- One of two plates that carry the jaw pivots of a small gripper and join them to its cylinder body.
- Datum: the gripper's centre line and the line through both pivots.
- Pivot pins: 2.96 mm necks on the pivot line, ±5 mm. Each presses on each plate with up to 50 N.
- Posts: 2.96 mm necks, 3.3 mm ahead, ±12.2 mm.
- Tubular rivets to the body: 5.5 mm shanks, 27.3 mm behind, ±10 mm. The body's seat is 30 mm wide and ends at a step 33 mm behind the pivots.
- The jaws' blades are wider than the gap between the plates. With the jaws open, they begin 7.5 mm ahead of the pivot line.
- Both plates' holes must line up, or the jaws bind.
- Outside height over both plates, 15 mm apart: at most 20 mm, without rivet heads.
- 3,000 a year.

This is a flat part with six round holes, so laser cutting from S355 sheet makes it without a die. The holes are then drilled and reamed in one jig for both plates, because a laser's edge is too rough and too loose for pivots that must line up.

A thickness of 1.5 mm keeps the frame 18 mm high. At a pivot, 50 N on 1.5 × 3 mm presses with 11 MPa, which S355 carries easily.

The plate is 39.1 mm long and 30 mm wide, like the body. Its rear edge stops 0.2 mm short of the body's step, so the rivets place it, not the edge. Its front edge lies 6.3 mm ahead of the pivots, about 1.2 mm clear of the open blades.

Pivot and post holes are 3 mm and the rear ones 5.6 mm, close round their rivets. The front corners are rounded to 2 mm and the rear ones to 0.5 mm.

The part in FreeCAD (millimetres):

```python
"""Frame plate. The origin lies on the gripper's centre line, 66 mm behind the line through both pivots; -x points ahead."""

import FreeCAD as App
import Part
from FreeCAD import Vector

BODY_W = 30
PLATE_T, PLATE_FRONT, PLATE_REAR, PLATE_FRONT_R, PLATE_REAR_R = 1.5, -72.3, -33.2, 2, 0.5
SLEEVE_X = -38.7
SLEEVE_Y = 10
SLEEVE_HOLE = 5.6
PIVOT_X = -66
PIVOT_Y = 5
POST_X = -69.3
POST_Y = 12.2
RIVET_HOLE = 3
RIVETS = [(x, side * y) for x, y in ((PIVOT_X, PIVOT_Y), (POST_X, POST_Y)) for side in (1, -1)]
SLEEVES = [(SLEEVE_X, side * SLEEVE_Y) for side in (1, -1)]


def upright_edges(shape, x):
    """The plate's upright corner edges at x."""
    return [
        e for e in shape.Edges
        if abs(e.CenterOfMass.x - x) < 1e-4 and abs(e.CenterOfMass.z - PLATE_T / 2) < 1e-4
    ]


plate = Part.makeBox(PLATE_REAR - PLATE_FRONT, BODY_W, PLATE_T, Vector(PLATE_FRONT, -BODY_W / 2, 0))
plate = plate.makeFillet(PLATE_FRONT_R, upright_edges(plate, PLATE_FRONT))
plate = plate.makeFillet(PLATE_REAR_R, upright_edges(plate, PLATE_REAR))

holes = [Part.makeCylinder(RIVET_HOLE / 2, PLATE_T + 2, Vector(x, y, -1)) for x, y in RIVETS]
holes += [Part.makeCylinder(SLEEVE_HOLE / 2, PLATE_T + 2, Vector(x, y, -1)) for x, y in SLEEVES]

result = plate.cut(holes)
Part.show(result)
```
